We need a cross member for the welded frame of a driverless cart tug, one on each side behind the drive wheel. It ties the inner web to the side rail and supports the front edge of a castor bridge.

Heights are from the hall floor. The web and rail faces are 192 mm apart. Both have a top flange folded over the gap, with its underside at 221 and an inside bend radius of 8. The frame's floor plate has its top at 30, is 5 thick and can be slotted. The bridge butts against our part's rear face between 105 and 115, and may press down with 750 N.

A bundle of leads runs through lengthwise. It needs 90 x 24 free, centred 199 up and midway across, with no bare edge. Dry indoor use; 1,200 a year.

The plate only has to fill a rectangle and keep it square, so it is laser-cut from 5 mm S235, welded in and powder coated with the frame. It is 192 wide and reaches from 30 to 221, so it meets web, rail, floor and both flanges. The top corners are cut off 10 x 10 to clear the 8 mm bend radii. One tab, 30 wide and 4 deep, drops into a floor slot and locates the plate for welding without coming through the floor.

The cable way is 100 x 30 with 12 mm corners, which leaves the bundle its room after an edge guard is pushed on. Above it 7 mm of plate remains for the guard's leg.

A second slot, 130 x 34, lies lower down, well under the bridge. Beside it 62 mm of width is left. Even if all 750 N went down there, 750 / (62 x 5) is 2.4 MPa.

The model, in CadQuery:

```python
"""Outrigger, drawn lying flat: y is the height above the hall floor, x = 0 is midway across, and z = 0 is the rear face."""

import cadquery as cq

WIDTH = 700
CLEARANCE = 25
DECK_Z = 230
DECK_T = 4
COVER_T = 3
RECESS_DEEP = 5
TOP_Z = DECK_Z - DECK_T
PLATE_T = 5
TAB_L = 30
TAB_H = 4
FLOOR_Z = CLEARANCE + PLATE_T
WEB_X, RAIL_X = 145, WIDTH / 2 - RECESS_DEEP - COVER_T  # outer faces
BAY_W = RAIL_X - PLATE_T - WEB_X
OUTRIGGER_WAY = (100, 30)
WAY_R = 12
OUTRIGGER_WAY_Z = 199
WHEEL_D = 150
AXLE_Z = WHEEL_D / 2

half, top = BAY_W / 2, TOP_Z - PLATE_T

way = (
    cq.Workplane("XY")
    .center(0, OUTRIGGER_WAY_Z)
    .rect(*OUTRIGGER_WAY)
    .extrude(PLATE_T)
    .edges("|Z")
    .fillet(WAY_R)
)
slot = cq.Workplane("XY").center(0, AXLE_Z - 5).slot2D(130, 34).extrude(PLATE_T)

outrigger = (
    cq.Workplane("XY")
    .polyline([
        (-half, FLOOR_Z),
        (-TAB_L / 2, FLOOR_Z),
        (-TAB_L / 2, FLOOR_Z - TAB_H),
        (TAB_L / 2, FLOOR_Z - TAB_H),
        (TAB_L / 2, FLOOR_Z),
        (half, FLOOR_Z),
        (half, top - 10),
        (half - 10, top),
        (-half + 10, top),
        (-half, top - 10),
    ])
    .close()
    .extrude(PLATE_T)
    .cut(way)
    .cut(slot)
)

result = outrigger
```
